Design the underside skin of the port outer wing panel for a cargo drone that cruises at 250 km/h. The wing carries about 2.3 kPa on average.

Measure outboard from the panel's joint and aft from the straight leading edge. The panel runs to a tip rib whose inner face is at 1,595 mm. The chord falls from 576 to 440 mm. The underside drops from the chord plane in a tight curve and is straight from a quarter of the chord on, rising to the trailing edge at 1 in 11.4. Aluminium ribs stand 120 to 300 mm apart inside. The upper skin meets yours at the chord plane.

The wing is set 5° nose up, so that the straight underside lies level. A boom's post, 50 wide and 100 long, comes upright through it at 946 out, 160 aft measured level; its cables pass at 257 aft, also level, in a bundle under 40 mm. The aileron's hinge is 365 aft along the chord plane, and 8 above it. Two levers, up to 16 wide and 8 thick, swing 20° each way down through the skin, centred 5.5 out: a servo's on a shaft 265 aft at the hinge's height, and the aileron's on the hinge.

We need 60 a year, painted, for outdoor use.

The shape is a long shallow tray, 1,594 mm by 352 mm and about 40 mm deep, curved mainly at the nose. That suits woven glass and epoxy laid up over a plug, which is simple tooling for 60 a year. The outside is filled and sanded, and the paint keeps the sun off the epoxy, at the edges of the holes too. The wall is 3 mm, bonded to ribs at most 300 mm apart.

The tray parts from the upper skin at the chord plane, so it has no undercut and lifts off its plug. The rear edge stops at 352 mm, 13 mm ahead of the aileron's hinge.

For the boom's post I saw three 62 mm holes in a row, 34 mm apart. Together they clear the 50 mm post by 0.9 mm a side at the narrowest, with one cutter. The cables get a 40 mm hole. Cut-outs of 56 and 36 mm at the root edge, centred 265 and 353 mm aft, let the levers swing.

Formed ASA sheet would be lighter and stands up to sun and rain, but it grows about 67e-6 per kelvin more than the ribs. That is 3 mm over the length at 30 K, so an ASA skin would ripple in the sun. In the widest bay, 295 mm, it would grow 0.6 mm too long, enough to bow by some 8 mm. Woven glass and epoxy grows about 15e-6 per kelvin, less than the ribs, so warmth draws it flat. It adds about 1.4 kg. The upper skin is bonded to the same ribs, so I'm asking its designer for the same laminate.

CAD program (build123d, mm):

```python
"""Port lower skin, of woven glass and epoxy: ASA would outgrow the aluminium ribs and ripple in the sun.

x runs outboard from the aircraft's middle, with the panel's joint at 2400; y runs aft from the leading edge along the chord plane, and z up from that plane.
"""

import math
from collections import namedtuple
from build123d import *

BUTT = 0.09  # half the bond line where two shells butt
SLIP = 0.1  # play a side between two cut or machined faces
PITCH = {3: 0.5, 4: 0.7, 5: 0.8, 6: 1, 8: 1.25, 10: 1.5, 12: 1.75}  # ISO metric coarse
X, Y, Z = Vector(1, 0, 0), Vector(0, 1, 0), Vector(0, 0, 1)
BASE = (Align.CENTER, Align.CENTER, Align.MIN)
OUTER_HULL = (
    (-1000, 0, 1550, 1550, 1550, 2.4, 2.2),
    (-977, 66, 1495, 1600, 1550, 2.8, 2.3),
    (-890, 105, 1448, 1630, 1550, 3.2, 2.5),
    (-700, 113, 1430, 1635, 1550, 3.2, 2.7),
    (1040, 113, 1430, 1635, 1550, 3.2, 2.7),
    (1230, 105, 1455, 1630, 1550, 3.2, 2.4),
    (1315, 62, 1502, 1598, 1550, 2.8, 2.2),
    (1338, 0, 1550, 1550, 1550, 2.4, 2.2),
)
Boom = namedtuple("Boom", "hull x front rear seat cant")  # seat: height of the motors' feet; cant: their lean outboard
OUTER = Boom(OUTER_HULL, 3346, -770, 1170, 1603, -10)  # only x, the boom's place along the span, is used here
WING_FOIL = {1: (0.1, 0.28, 0.62, 0.3), -1: (0.055, 0.07, 0.25, 0.0875)}
TAIL_FOIL = {1: (0.065, 0.28, 0.62, 0.195), -1: (0.036, 0.07, 0.25, 0.057)}
SPAN, ROOT_CHORD, TIP_CHORD, WING_Z = 8000, 780, 440, 1755
WING_JOINT, WING_WALL = 2400, 3  # the outer panels come off here
WING_INCIDENCE, TAIL_INCIDENCE = (math.degrees(math.atan(foil[-1][3])) for foil in (WING_FOIL, TAIL_FOIL))  # flat undersides lie level
WING = Pos(0, 0, WING_Z) * Rot(-WING_INCIDENCE, 0, 0)  # chord plane, from the leading edge
MAIN_SPAR_Y = 160
HINGE_RIB = 5
DUCT_Y = 257
DUCT_D = 40
AILERON_HINGE = (365, 8)
AILERON_CUT = 352
FLAP_PLAY = 1.5
HORN = 8
LINK = 100


def foil_point(foil, side, t):
    """A point of one side in chords, and the way it runs: t is 0 at the nose, 1 where the straight run begins, 2 at the trailing edge."""
    nose, shoulder, run, slope = foil[side]
    poles = [Vector(0, 0), Vector(0, nose), Vector(shoulder, slope * (1 - shoulder)), Vector(run, slope * (1 - run))]
    if t > 1:
        return poles[3] + (X - poles[3]) * (t - 1), (X - poles[3]).normalized()
    return (poles[1] * (3 * t * (1 - t) ** 2) + poles[2] * (3 * t * t * (1 - t)) + poles[3] * t**3,
            (poles[1] * (1 - t) ** 2 + (poles[2] - poles[1]) * (2 * t * (1 - t)) + (poles[3] - poles[2]) * t * t).normalized())


def foil_side(foil, side, lead, chord, depth):
    """The curved part of one side, from the nose to the straight run, depth under the outside."""
    points = [Vector(lead + p.X * chord + way.Y * depth, side * (p.Y * chord - way.X * depth)) for p, way in (foil_point(foil, side, k / 14) for k in range(15))]
    return Edge.make_spline(points, parameters=list(range(len(points))))


def half_foil(foil, cut, side, stations, depth=0, skirt=0):
    """One side of a wing as a solid; skirt carries it on past the chord plane."""
    sections, slope = [], foil[side][3]
    for x in stations:
        lead, chord = cut(x)
        curve = foil_side(foil, side, lead, chord, depth)
        end = Vector(lead + chord + (skirt - depth * math.hypot(1, slope)) / slope, -side * skirt)
        corners = [curve @ 1, end] + [curve @ 0 - Vector(skirt / 10, side * skirt)] * bool(skirt) + [curve @ 0]
        sections.append([Plane.YZ.offset(x) * edge for edge in [curve] + [Edge.make_line(a, b) for a, b in zip(corners, corners[1:])]])
    faces = [Face(Wire(edges)) for edges in (sections[0], sections[-1])]
    for near, far in zip(sections, sections[1:]):
        faces += [Face.make_surface_from_curves(near[0], far[0])] + [Face(Wire.make_polygon([a @ 0, a @ 1, b @ 1, b @ 0])) for a, b in zip(near[1:], far[1:])]
    return Solid(Shell(faces))


def wing_cut(x):
    """Leading edge and chord at x."""
    return 0, ROOT_CHORD - (ROOT_CHORD - TIP_CHORD) * abs(x) / (SPAN / 2)


Bore = namedtuple("Bore", "at along d depth tap fit", defaults=(0, None))  # tap: depth of thread; fit: "ream", or a countersink's diameter


def facing(point, way):
    return Plane(Vector(point), z_dir=Vector(way)).location


def spot(place, x=0, y=0, z=0):
    return (place * Pos(x, y, z)).position


def way(place, v=Z):
    return spot(place, *v) - place.position


def spanwise(x):
    """A rib or a spar, from its starboard face."""
    return Plane.YZ.offset(x).location


def seen_from(place, bores):
    back = place.inverse()
    return [b._replace(at=spot(back, *b.at), along=way(back, b.along)) for b in bores]


def drill(bores):
    for b in bores:
        with Locations(facing(b.at, b.along)):
            if b.tap:
                Cylinder(b.d / 2, b.tap, align=BASE, mode=Mode.SUBTRACT)
            if b.tap < b.depth:
                Cylinder((b.d - PITCH[b.d] if b.tap else b.d) / 2, b.depth, align=BASE, mode=Mode.SUBTRACT)
            if b.fit and b.fit != "ream":
                Cone(b.fit / 2, b.d / 2, (b.fit - b.d) / 2, align=BASE, mode=Mode.SUBTRACT)


def keep(x=(-5000, 5000), y=(-5000, 5000), z=(-5000, 5000)):
    """Trims the piece to these limits."""
    with Locations((x[0], y[0], z[0])):
        Box(x[1] - x[0], y[1] - y[0], z[1] - z[0], align=Align.MIN, mode=Mode.INTERSECT)


TIP = SPAN / 2 - HINGE_RIB
AILERON_AXIS = Pos(*AILERON_HINGE)
AILERON = WING * spanwise(WING_JOINT) * AILERON_AXIS
Skin = namedtuple("Skin", "foil cut side stations wall back bores")
upright = lambda x, y, z, d: Bore(Vector(x, y, z - 30), Z, d, 60)
arm_hole = lambda hinge, d, ahead=LINK, toward=-Y: Bore(spot(hinge, -ahead, 0, FLAP_PLAY + HORN / 2), way(hinge, toward), d, 60)
post_holes = lambda x, z, row=(0, -34, 34): [upright(x, MAIN_SPAR_Y + y, z, 62) for y in row]  # sawn in a row, to pass a post
pylon_holes = lambda x, z: post_holes(x, z) + [upright(x, DUCT_Y, z, DUCT_D)]
OUTER_SKINS = [Skin(WING_FOIL, wing_cut, side, (WING_JOINT + 0.5, TIP), WING_WALL, AILERON_CUT, seen_from(WING, bores))
               for side, bores in ((1, []), (-1, pylon_holes(OUTER.x, 1710) + [arm_hole(AILERON, 56), arm_hole(AILERON, 36, 12)]))]


def skin_room(skin, skirt=8):
    """What a skin encloses, running on past its ends and its parting."""
    first, *middle, last = skin.stations
    return half_foil(skin.foil, skin.cut, skin.side, (first - 20, *middle, last + 20), skin.wall, skirt)


skin = OUTER_SKINS[1]

with BuildPart() as part:
    add(half_foil(skin.foil, skin.cut, skin.side, skin.stations))
    add(skin_room(skin), mode=Mode.SUBTRACT)
    keep((skin.stations[0] + SLIP, skin.stations[-1] - SLIP), (-1000, skin.back), sorted((skin.side * BUTT, skin.side * 200)))
    drill(skin.bores)

result = part.part
```
